A 17 mm gearmotor hangs under the gearbox of a prosthetic leg, and this post holds it there; 12 are needed a year. Take the motor's axis and front face as datum: the motor has a boss of 7 mm, 1.5 high, and two M2 threads on a 13 mm circle; the gearbox's underside is 12 mm up, 1.5 mm thick, with a 17 mm hole on the axis and screw holes 12.6 and 13.4 mm from it at 58 and 257 degrees. Inside turns a pinion's hub of 7.5 mm with an M3 set screw 6 mm up that must stay within reach of a key, its teeth start at 14.5 mm, and its far end runs in a bearing in the gearbox; the motor gives up to 0.4 N m, the teeth push with 67 N, and motor and pinion must come off together from below.

The motor's torque puts only 0.4 / 0.026 = 15 N on each of two screws, so a sintered nylon post is strong enough, and its cross holes and slots cost nothing extra.

The pinion already has a bearing in the gearbox. If the post were a tight fit in its hole as well, the two could fight. Its spigot is therefore 16.4 mm in a 17 mm hole, and the screws have 0.3 mm of play all round: the bearing centres the motor, then the screws are tightened. They pass through two ears 6.5 mm thick and go in from below, so motor, post and pinion come away as one.

The body is 19 mm in diameter. Its bore of 7.1 mm locates the motor's boss and then opens to 9 mm, 0.75 clear of the turning hub. The two motor screws have their heads 9 mm up in a slot open to the top, and a 4 mm side hole admits the key.

CAD program (CadQuery, mm):

```python
"""Motor post. The origin lies on the axis of the gearbox's ring gear, z up.
The motor's axis stands at x 30.8, y -29.7, its front face at z -42; angles count from x."""

import math
import cadquery as cq

SIDES = (-1, 1)
SET_M = 3
MODULE = 0.8
RING_TEETH = 92
MOTOR_TEETH = 15
MOTOR_AZ = -44
MOTOR_R = MODULE * (RING_TEETH + MOTOR_TEETH) / 2
GEAR_ROOM = (-28.5, -21.5)
COLLAR_END = -30
MOTOR_LOBE = 9.5
TAPPING_D = 2.2
MOTOR_Z = -42
MOTOR_PCD = 13
MOTOR_BOSS = (7, 1.5)
MOTOR_SCREW_Z = -33
MOTOR_SET_Z = -36
POST_BORE = 9
POST_SCREW_AT = ((42, -27), (51, -57))
POST_EAR = 3.5
POST_EAR_T = 6.5
POST_PILOT, POST_PLAY = 16.4, 0.3  # the pinion's own bearing centres the post before its screws are tightened


def polar(radius, azimuth, z=0.0):
    return (radius * math.cos(math.radians(azimuth)), radius * math.sin(math.radians(azimuth)), z)


def rod(diameter, z0, z1, at=(0, 0)):
    """A cylinder along z from z0 to z1."""
    return cq.Workplane("XY", origin=(*at, z0)).circle(diameter / 2).extrude(z1 - z0)


def meshed(radius, azimuth, teeth):
    """A pinion's place in mesh with the ring, its +x as nearly outward as the teeth allow."""
    pitch = 360 / teeth
    turn = (180 + pitch / 2 + azimuth * RING_TEETH / teeth + pitch / 2) % pitch - pitch / 2
    return cq.Location(polar(radius, azimuth), (0, 0, azimuth + turn))


MOTOR_PINION = meshed(MOTOR_R, MOTOR_AZ, MOTOR_TEETH) * cq.Location((0, 0, 0), (0, 0, MOTOR_TEETH // 2 * 360 / MOTOR_TEETH))  # its set screw faces the ring gear's axis, within 18 degrees
MOTOR = cq.Location(polar(MOTOR_R, MOTOR_AZ, MOTOR_Z), (0, 0, MOTOR_AZ))
MOTOR_XY = polar(MOTOR_R, MOTOR_AZ)[:2]
POST_SCREWS = [polar(*where)[:2] for where in POST_SCREW_AT]


def post_ear(ear):
    """An ear from the motor's axis out to its screw."""
    dx, dy = ear[0] - MOTOR_XY[0], ear[1] - MOTOR_XY[1]
    middle = (MOTOR_XY[0] + dx / 2, MOTOR_XY[1] + dy / 2, COLLAR_END - POST_EAR_T)
    return (
        cq.Workplane("XY", origin=middle)
        .slot2D(math.hypot(dx, dy) + 2 * POST_EAR, 2 * POST_EAR, math.degrees(math.atan2(dy, dx)))
        .extrude(POST_EAR_T)
    )


MOTOR_SCREWS = [(0, side * MOTOR_PCD / 2) for side in SIDES]

post = rod(2 * MOTOR_LOBE, MOTOR_Z, COLLAR_END, MOTOR_XY)
for ear in POST_SCREWS:
    post = post.union(post_ear(ear))
post = post.union(rod(POST_PILOT, COLLAR_END, GEAR_ROOM[0] - 0.2, MOTOR_XY))

post = post.cut(rod(MOTOR_BOSS[0] + 0.1, MOTOR_Z, GEAR_ROOM[0], MOTOR_XY))
post = post.cut(rod(POST_BORE, MOTOR_Z + MOTOR_BOSS[1], GEAR_ROOM[0], MOTOR_XY))
for at in POST_SCREWS:
    post = post.cut(rod(TAPPING_D + 2 * POST_PLAY, MOTOR_Z, COLLAR_END, at))

screw_seat = cq.Workplane(cq.Plane(MOTOR)).workplane(offset=MOTOR_SCREW_Z - MOTOR_Z)
post = post.cut(screw_seat.pushPoints(MOTOR_SCREWS).circle(1.15).extrude(-12))
post = post.cut(screw_seat.slot2D(MOTOR_PCD + 4.1, 4.1, 90).extrude(6))  # for the screws' heads

set_screw = MOTOR_PINION * cq.Location(cq.Plane((0, 0, MOTOR_SET_Z), (0, 1, 0), (1, 0, 0)))
post = post.cut(cq.Workplane(cq.Plane(set_screw)).circle(SET_M / 2 + 0.5).extrude(12))  # for the key of the pinion's set screw

result = post
```
